This piece joins the posts of neighbouring cells in a 16-cell battery. Fifteen a pack make 30,000 a year.

- The posts are flat, 16 mm across, with M6 studs 76.4 mm apart. Stacking tolerance shifts a stud by up to 1.5 mm along the line.
- A nut with a 14 mm conical washer clamps the link, with a sensing lead's ring under it. The studs end 14.5 mm above the posts; the link and anything on it should stay below that.
- The current is 200 A, continuously. Keep to 2.5 A/mm² in the run between the posts.
- As the cells warm and swell, the posts move a little against each other. The link must not pass that on to them.
- On some links a temperature sensor of 10 × 4 mm, 3 mm thick, is glued midway between the posts.
- An earthed steel rail runs alongside, 29.5 mm from the line of the studs. Keep at least 5 mm away from it.

Copper ETP, 40 × 2 mm, gives 80 mm² and exactly 2.5 A/mm². The loss is about 18 µΩ × 200² = 0.7 W. At the slots 67 mm² remains, but there the current is already passing into the post. The edge stays 9.5 mm from the rail.

Thirty thousand a year pay for a progressive die. The corners are rounded to 3 mm, and the link is tumbled and tinned so that the contact faces stay sound.

A straight strip would push on the posts whenever they move. The middle is therefore raised into a hump with 45° flanks, which flexes instead. Its top is 8 mm above the posts, so a sensor ends at 11 mm, and the crest gives it about 16 mm of flat seat.

The slots are 6.6 × 9.6 mm, long in the direction of the tolerance: 1.8 mm each way on an M6 stud.

The part in OpenSCAD (millimetres):

```openscad
// Series link.

$fn = 96;

CLEAR = 6.6;  // clearance hole for M6
SLOT = 9.6;  // length of an M6 slot that takes up the stacking tolerance
CELL_T = 71.7;
LINER = 0.5;
PAD_FITTED = 2.1;
PITCH = CELL_T + LINER + 2 * PAD_FITTED;
LINK_W = 40;
LINK_T = 2;
LINK_END = 13;
LINK_R = 3;
HUMP_W = 18;
HUMP_H = 6;
HUMP_ANGLE = 45;

end = PITCH / 2 + LINK_END;
crest = HUMP_W / 2;
foot = crest + HUMP_H / tan(HUMP_ANGLE);
margin = 10;  // section beyond the link's outline, trimmed off
eps = 0.01;

// Section of a folded sheet: the metal lies on top of the shape; r is the inside radius.
module folded(points, t, r) {
    module under()
        offset(r = r) offset(delta = -r)
            offset(r = -(r + t)) offset(delta = r + t)
                polygon(points);

    difference() {
        offset(r = t) under();
        under();
    }
}

module outline() {
    offset(r = LINK_R)
        square([2 * (end - LINK_R), LINK_W - 2 * LINK_R], center = true);
}

module slot(length, width) {
    hull()
        for (side = [-1, 1])
            translate([side * (length - width) / 2, 0])
                circle(d = width);
}

difference() {
    intersection() {
        // the hump gives as the cells swell
        rotate([90, 0, 0])
            linear_extrude(LINK_W + 2 * margin, center = true)
                folded([
                    [-end - margin, -margin], [-end - margin, 0],
                    [-foot, 0], [-crest, HUMP_H], [crest, HUMP_H], [foot, 0],
                    [end + margin, 0], [end + margin, -margin]
                ], LINK_T, LINK_T);
        translate([0, 0, -1])
            linear_extrude(HUMP_H + LINK_T + 2)
                outline();
    }
    for (side = [-1, 1])
        translate([side * PITCH / 2, 0, -eps])
            linear_extrude(LINK_T + 2 * eps)
                slot(SLOT, CLEAR);
}
```
